Design a robot's forearm, from elbow actuator to wrist servo; 10 a year, the same for left and right. Datum: the elbow axis at the back of the actuator's housing; x runs to the hand, z to the front.

The actuator is 70 across. Its back has six M3 threads on a 62 circle, the first at 0°, and two 3 mm dowels on the same circle at 30° and 270°. Its brake and board, 51 across, stand out behind. The screws are M3 x 20, with their heads on an aluminium clamp ring, 70 across, 54 in bore and 4 thick, that lies behind the forearm. A cap with its edge at z −10 covers them, 39 round the axis and out to x 56. The upper arm turns in front of z 35, its round end within 42 of the axis; the elbow folds up to 144° from straight, one way on the left arm and the other way on the right.

The wrist servo is 48 across, on an axis at z 19, from x 94 to 136, with four M3 side threads at x 131. The hand starts at x 140. A ring of 56.2 bore covers x 125 to 139.

Cables enter from behind at x 46. If the hand jams at its grip, x 318, the elbow drives with 28 Nm.

Two cylinders at right angles, with a cable room between them, would be awkward to mill. Printed PA12 makes it one piece, light at the end of the arm, and ten a year need no mould.

The elbow end is a barrel of 78 round the actuator, ending at z 34, 1 mm short of the upper arm. A web 10 mm thick takes the six screws, the clamp ring keeps their heads from sinking into the PA12, and a 54 mm hole lets brake and board through. The dowel holes are reamed to 3.05, since printed holes are too rough to clock the joint. A pad beside the barrel gives the cap its seat.

A jammed hand, about 318 mm out, means 88 N. Just past the barrel that is 24 Nm on a shell 66 wide with a 3 mm wall, under 4 MPa.

The servo slides into a 48.3 mm bore from the hand's end. Four countersunk M3 screws hold it through a 56 mm neck, where the ring then hides their heads. The shell stops at x 139, 1 mm from the hand.

CAD program (CadQuery, mm):

```python
"""Forearm. Along x from the back of the elbow actuator's housing; z points to the front."""

import math
import cadquery as cq

FAR = 2000                          # past the end of any piece
CLEAR = {2.2: 2.5, 2.5: 2.9, 2.9: 3.4, 3: 3.4, 3.5: 4, 4: 4.5, 5: 5.5, 6: 6.6, 8: 9}   # clearance holes
PLAY = 0.3                          # round a printed seat
HOUSING_DOWEL_SLIP = 0.05           # added to the holes for the actuator's two dowels


def ring_of(pcd, count, first=0):
    return [(pcd / 2 * math.cos(a), pcd / 2 * math.sin(a)) for a in (math.radians(first + 360 * k / count) for k in range(count))]


FOREARM_L = 140
ARM_WALL = 3
BARREL_D = 78
BARREL_L = 34
BARREL_WEB = 10
WEB_HOLE = 54
CABLE_PORT_X = 45
WRIST_OFFSET = 19
RING_D = 56
RING_L = 14
# x, half width, z0, z1, fullness, height of the widest place
FOREARM = [(8, 37, -9, 33, 4, 14), (45, 33, -9, 33, 3.6, 14), (68, 30, -10, 37, 2.8, 15), (92, 30, -11, 47, 2.1, 18), (106, 30, -11, 49, 2, WRIST_OFFSET),
           (FOREARM_L - RING_L - 1, 30, -11, 49, 2, WRIST_OFFSET)]
CAP_PAD_D = 62
CAP_PAD_X = 24
JOINT_D = 70
JOINT_PCD = 62
HOUSING_BOLTS = ring_of(JOINT_PCD, 6)
HOUSING_DOWELS = ring_of(JOINT_PCD, 3, 30)[::2]
HOUSING_DOWEL_D = 3
SERVO_D = 48
SERVO_L = 42
SERVO_SIDE_Z = -5
SERVO_SIDE_ANGLES = (0, 90, 180, 270)
HEAD_SINK = 0.4
PALM_SINK = 4


def section(x, half, z0, z1, power, mid):
    """The outline across X at x: half to each side at height mid, z0 to z1 high. Fullness 2 is an ellipse, 6 nearly square."""
    edges = []
    for high in (z1 - mid, z0 - mid):
        turns = [k * math.pi / 400 for k in range(401)]
        rise = [math.sin(t) ** (2 / power) if 0 < k < 400 else 0 for k, t in enumerate(turns)]
        fine = [cq.Vector(x, half * math.copysign(abs(math.cos(t)) ** (2 / power), math.cos(t)), mid + high * r) for t, r in zip(turns, rise)]
        run = [0]
        for a, b in zip(fine, fine[1:]):
            run.append(run[-1] + (b - a).Length)
        points = [fine[0]]
        for k in range(1, 14):
            s = run[-1] * k / 14
            i = sum(r <= s for r in run) - 1
            points.append(fine[i] + (fine[i + 1] - fine[i]) * ((s - run[i]) / (run[i + 1] - run[i])))
        points.append(fine[-1])
        ways = [cq.Vector(0, 0, way * high).normalized() * (run[-1] / 14) for way in (1, -1)]
        edges.append(cq.Edge.makeSpline(points, tangents=ways, parameters=list(range(15)), scale=False))
    return cq.Wire.assembleEdges(edges)


def even(rows):
    """Rows at even steps, on curves that pass through the given ones and never overshoot them."""
    steps = [math.hypot(b[0] - a[0], max(abs(v - u) for u, v in zip(a[1:4], b[1:4]))) for a, b in zip(rows, rows[1:])]
    rates = [[(v - u) / h for u, v in zip(a, b)] for a, b, h in zip(rows, rows[1:], steps)]
    slopes = [rates[0], *([2 * p * q / (p + q) if p * q > 0 else 0 for p, q in zip(a, b)] for a, b in zip(rates, rates[1:])), rates[-1]]
    out, count = [], min(max(round(sum(steps) / 10), 16), 40)
    for i in range(count):
        s, k = i * sum(steps) / (count - 1), 0
        while k < len(steps) - 1 and s > steps[k]:
            s, k = s - steps[k], k + 1
        t, h = s / steps[k], steps[k]
        out.append([(1 + 2 * t) * (1 - t) ** 2 * a + t * (1 - t) ** 2 * h * p + t * t * (3 - 2 * t) * b + t * t * (t - 1) * h * q
                    for a, b, p, q in zip(rows[k], rows[k + 1], slopes[k], slopes[k + 1])])
    return out


def skin(rows, inset=0):
    """A smooth solid through rows, or the room that lies inset inside it."""
    first, length = rows[0][0], rows[-1][0] - rows[0][0]

    def drawn_in(value, middle):
        return value - inset * (value - middle) / math.hypot(value - middle, inset)

    wires = [section(x + inset * (1 - 2 * (x - first) / length), drawn_in(half, 0), drawn_in(z0, mid), drawn_in(z1, mid), power, mid)
             for x, half, z0, z1, power, mid in even(rows)]
    return cq.Workplane(obj=cq.Solid.makeLoft(wires))


WRIST_FACE = FOREARM_L - PALM_SINK

wrist, end = (0, WRIST_OFFSET), FOREARM_L - 1

cavity = skin(FOREARM, ARM_WALL).intersect(
    cq.Workplane("XY", origin=(BARREL_D / 2, 0, 0))
    .box(WRIST_FACE - SERVO_L - 2 - BARREL_D / 2, 2 * FAR, FAR, centered=(False, True, False))
)

web = cq.Workplane("XY").workplane(offset=-BARREL_WEB)
link = (
    skin(FOREARM)
    .union(web.circle(BARREL_D / 2).extrude(BARREL_WEB + BARREL_L))
    .union(cq.Workplane("YZ").workplane(offset=end - RING_L - 2).center(*wrist).circle(RING_D / 2).extrude(RING_L + 2))
    .union(web.pushPoints([(CAP_PAD_X, 0)]).circle(CAP_PAD_D / 2).extrude(BARREL_WEB))   # seat of the cap
    .cut(cavity)
)

# seat of the elbow actuator
below = cq.Workplane("XY").workplane(offset=-FAR)
link = (
    link
    .cut(cq.Workplane("XY").circle((JOINT_D + PLAY) / 2).extrude(FAR))
    .cut(below.circle(WEB_HOLE / 2).extrude(2 * FAR))
    .cut(below.pushPoints(HOUSING_BOLTS).circle(CLEAR[3] / 2).extrude(2 * FAR))
    .cut(below.pushPoints(HOUSING_DOWELS).circle((HOUSING_DOWEL_D + HOUSING_DOWEL_SLIP) / 2).extrude(2 * FAR))
    .cut(below.pushPoints([(CABLE_PORT_X + 1, 0)]).circle(10 / 2).extrude(FAR + 2))
)

# seat of the wrist servo
servo_back = cq.Workplane("YZ").workplane(offset=WRIST_FACE - SERVO_L).center(*wrist)
link = (
    link
    .cut(servo_back.circle((SERVO_D + PLAY) / 2).extrude(FAR))
    .cut(servo_back.workplane(offset=-4).circle((SERVO_D - 10) / 2).extrude(FAR))
)

# countersunk screws into the servo's side, with room above the sunk heads
head_r, screw_r, top = 3.36, CLEAR[3] / 2, RING_D / 2 - HEAD_SINK
screw = (
    cq.Workplane("XZ", origin=(WRIST_FACE + SERVO_SIDE_Z, 0, WRIST_OFFSET))
    .polyline([(0, top - 6), (screw_r, top - 6), (screw_r, top - head_r + screw_r), (head_r, top), (head_r, top + 6), (0, top + 6)])
    .close()
    .revolve(360, (0, 0, 0), (0, 1, 0))
)
for angle in SERVO_SIDE_ANGLES:
    link = link.cut(screw.rotate((0, 0, WRIST_OFFSET), (1, 0, WRIST_OFFSET), angle))

result = link
```
